Along each side of a steriliser's cabinet, a rail supports the stainless worktop and holds it down. Distances are from the centre of the front post, positive to the rear.

- The rail is carried by two 25 mm square posts, centred at 0 and 737.5 mm, and lies against their outer sides.
- The worktop lies on it. Two M6 studs, 40 mm long with 7.5 mm collars, point down from the worktop at 82 and 662 mm, 10 mm outside the posts' faces. Nuts with 14.2 mm flanges are put on from below.
- The cabinet's side panel lies against the rail's outer face, 20 mm out from the posts. It ends 3.5 mm above the rail's underside, below the worktop's skirt, which hangs 2 mm clear of the rail. The panel's folded ends leave room from −12.5 to 747 mm.
- A person may lean on the worktop's edge with 500 N, anywhere along the rail.
- The frame is welded, so allow for the posts standing a little out of place.
- 600 a year, in a damp room.

Mid-span is the worst place to lean. The clear span between the posts is 712.5 mm, so 500 N gives 89 Nm. Rectangular tube, 20 wide, 25 high and 2 mm thick, has a section modulus of about 1,016 mm³, which makes 88 MPa and a sag of about 1.4 mm. S235 takes that with a factor of 2.7.

The 20 mm width fills the space between post and panel, so the rail backs the panel's top edge. It is a narrow backing: of the 3.5 mm that they overlap, the tube's rounded corner takes 3 mm and leaves 0.5 mm of flat. The length is 754.5 mm, which overlaps each post by 21 mm and leaves the panel's ends free.

Each stud passes through a 9.5 mm hole drilled through both walls. That gives its collar 1 mm all round for errors of the welded frame, and the nut's flange still covers the hole. The studs sit near the posts, where the bending is low, so the holes do not govern.

The tube is sawn, drilled, and powder coated after welding.

The part in OpenSCAD (millimetres):

```openscad
// Top rail. z runs to the rear from the rail's front end, which is 8.5 mm in front of the front post's centre; y is up.
// POST_FRONT, POST_REAR, FRAME_Y and DECK_STUD_Y are measured from the chamber's axis, 282 mm behind that centre.

$fn = 96;

TUBE = 25;
TUBE_WALL = 2;
TUBE_R = 3;
RAIL_W = 20;
POST_FRONT = -282;
POST_REAR = 455.5;
FRAME_Y = (POST_FRONT + POST_REAR) / 2;
FRAME_D = POST_REAR - POST_FRONT + TUBE;
RAIL_L = FRAME_D - 8;
DECK_STUD_Y = [-200, 380];
eps = 0.01;

module rounded_rect(w, h, r) {
    offset(r = r)
        square([w - 2 * r, h - 2 * r], center = true);
}

module square_tube(w, h, length) {
    linear_extrude(height = length)
        difference() {
            rounded_rect(w, h, TUBE_R);
            rounded_rect(w - 2 * TUBE_WALL, h - 2 * TUBE_WALL, TUBE_R - TUBE_WALL);
        }
}

difference() {
    square_tube(RAIL_W, TUBE, RAIL_L);
    for (y = DECK_STUD_Y)
        translate([0, 0, RAIL_L / 2 - FRAME_Y + y])
            rotate([90, 0, 0])
                cylinder(h = TUBE + 2 * eps, d = 9.5, center = true);
}
```
